A small cash drawer needs its two side walls, 200 a year, to carry about 25 pennies and be pulled out by hand in rooms of changing humidity. Measured back from the rear face of the drawer front, each wall enters a slot in that front 6.1 mm wide and 6 mm deep, and holds a 6 mm rear panel, 142 mm wide, whose back face lies at 188 mm. It stands on the edge of a 3 mm bottom panel, 148 mm wide and 200 mm long, whose rear corners are cut off 6 mm across and 3.5 mm along, between runners 149 mm apart; fixed rails leave 26 mm above that panel, and the drawer must find its way back between the runners when pushed in carelessly.

The wall is a plain beech strip, 6 mm thick to fill the front's slot and 206 mm long: 200 along the bottom panel and 6 into the front. Its height of 25.4 mm leaves 0.6 mm under the rails, so it can swell a little without jamming.

The rear panel sits in a housing 3 mm deep, half the thickness, which with a 142 mm panel brings the outside to 148 mm. The housing starts 12 mm from the end, so there is solid wood behind it when pennies slide back against the panel.

At the rear the outer corner is cut away by 3.5 mm over the full thickness. That leads the drawer in between runners that leave only 0.5 mm a side. Every cut runs the full height, so the same piece turned over serves the other side, and one saw set-up makes both.

The model, in build123d:

```python
"""Drawer side, lying on its outer face. X runs forward from its rear end, 200 mm behind the rear face of the drawer front, and Y is its height, from the middle."""

import math
from build123d import *

def sin(angle):
    return math.sin(math.radians(angle))


def tan(angle):
    return math.tan(math.radians(angle))


SEAM = 0.1  # room for solder or glue
FOOT_H = 15
BOTTOM_T = 6
WALL_FOOT = FOOT_H + BOTTOM_T
OPENING_TOP, DRAWER_GAP = 50, 0.6
DRAWER_L = 200
DRAWER_T = 6
DRAWER_BOTTOM_T = 3
HOUSING = 3
DRAWER_H = OPENING_TOP - DRAWER_GAP - WALL_FOOT - DRAWER_BOTTOM_T
DRAWER_BACK, DRAWER_LEAD = 12, 30  # the back from the sides' ends, and the angle of those ends
LOW = (Align.MIN, Align.MIN, Align.MIN)


def route(corners, closed=False):
    """Lines through corners (point, radius), rounded at those that have a radius."""
    legs, count = [], len(corners)
    for k, (point, radius) in enumerate(corners):
        if not radius:
            legs.append([point])
            continue
        a, b = (corners[k - 1][0] - point).normalized(), (corners[(k + 1) % count][0] - point).normalized()
        half = a.get_angle(b) / 2
        legs.append([point + a * (radius / tan(half)), point + (a + b).normalized() * (radius / sin(half) - radius), point + b * (radius / tan(half))])
    edges = []
    for k, leg in enumerate(legs):
        if len(leg) == 3:
            edges.append(Edge.make_three_point_arc(*leg))
        if (closed or k < count - 1) and (legs[(k + 1) % count][0] - leg[-1]).length > 1e-5:
            edges.append(Edge.make_line(leg[-1], legs[(k + 1) % count][0]))
    return Wire(edges)


def level(corners):
    return [(c, 0) if isinstance(c, Vector) else c if isinstance(c[0], Vector) else (Vector(c[0], c[1]), c[2] if len(c) > 2 else 0) for c in corners]


def facing_up(wire):
    face = Face(wire)
    return face if face.normal_at().Z > 0 else -face


def outline(*corners):
    """A closed figure through corners (x, y) or (x, y, radius)."""
    return facing_up(route(level(corners), closed=True))


def block(x0, x1, y0, y1, z0, z1, mode=Mode.ADD):
    with Locations((x0, y0, z0)):
        Box(x1 - x0, y1 - y0, z1 - z0, align=LOW, mode=mode)


with BuildPart() as piece:
    length = DRAWER_L + 2 * HOUSING
    extrude(Plane.XZ * outline((DRAWER_T * tan(DRAWER_LEAD), 0), (length, 0), (length, DRAWER_T), (0, DRAWER_T)), DRAWER_H / 2, both=True)
    block(DRAWER_BACK, DRAWER_BACK + DRAWER_T + SEAM, -DRAWER_H / 2, DRAWER_H / 2, DRAWER_T - HOUSING, DRAWER_T, Mode.SUBTRACT)

result = piece.part
```
